Where a conveyor belt turns from level to a 38° climb, its tension tries to lift it out of the bend. Four rollers hold down its bare margins, and this is one of them. Measured from the frame plate, the belt's edge is at 10 mm and a seal begins at 64; a guard overhead leaves about 25 mm above the belt at the inner end. The roller turns on two 688 bearings, 16 mm outside and 5 wide, on an 8 mm standing axle whose shoulder is 7 mm from the plate. The belt presses with 65 N, at worst 130 N, runs at 0.4 m/s, and between the rollers bows up to a radius of about 120 mm along its run. Across its width it therefore climbs beside the roller, by about 2.4 mm between 53 and 68 mm from the plate; no edge may crease it. The rollers run dry in paper dust, and 600 are needed a year.

A hard edge on a bowed belt is the thing to avoid. The last 18 mm at each end therefore curve down by 1.3 mm, an arc of (18² + 1.3²) / 2.6 = 125 mm radius. At the roller's inner end the belt has climbed about 2.4 × 3 / 15 = 0.5 mm, so the edge stands some 0.8 mm clear of it. The arc starts tangent to a straight middle of 13 mm, and both ends are alike, so the roller fits either way round.

Acetal is kind to the belt and turns cleanly from rod, with both crowns cut in one set-up. The diameter is 22 mm, which leaves some room under the guard. At 49 mm long it reaches from 7 to 56 mm, past the belt's edge and short of the seal.

Each end has a bearing seat 5 mm deep, bored to 15.92 mm for a press fit, since acetal gives more than metal. The 14 mm bore between them leaves a shoulder of about 1 mm for the outer rings. The thinnest place is the rim at the mouth of each seat, about 1.4 mm, so the bearings have to be pressed in squarely.

The part in CadQuery (millimetres):

```python
"""Hold-down roller. Crowned alike at both ends, so that it goes on either way round.

It turns about z, and z = 0 is its middle, 31.5 mm from the frame plate.
"""

import math

import cadquery as cq

B688 = (8, 16, 5, 10.6)
HOLD_D = 22
HOLD_W = 49
HOLD_CROWN = (1.3, 18)  # depth and length of the arc at each end: it leaves room for the belt's bow, so that no edge creases the belt
HOLD_SEAT, HOLD_BORE = B688[1] - 0.08, 14  # housing seat 688, pressed into acetal


def both_ends(half):
    """A turned profile that is the same at both ends."""
    return [*half, *((r, -z) for r, z in reversed(half))]


r, end, seat, (drop, run) = HOLD_D / 2, HOLD_W / 2, HOLD_SEAT / 2, HOLD_CROWN
crown_r = (drop**2 + run**2) / (2 * drop)
half_angle = math.asin(run / crown_r) / 2
mid_r = r - crown_r * (1 - math.cos(half_angle))  # middle of the crown's arc
mid_z = end - run + crown_r * math.sin(half_angle)

result = (
    cq.Workplane("XZ")
    .moveTo(r - drop, -end)
    .threePointArc((mid_r, -mid_z), (r, run - end))
    .lineTo(r, end - run)
    .threePointArc((mid_r, mid_z), (r - drop, end))
    .polyline(both_ends([(r - drop, end), (seat + 0.3, end), (seat, end - 0.3), (seat, end - B688[2]), (HOLD_BORE / 2, end - B688[2])]))
    .wire()
    .revolve(360, (0, 0, 0), (0, 1, 0))
)
```
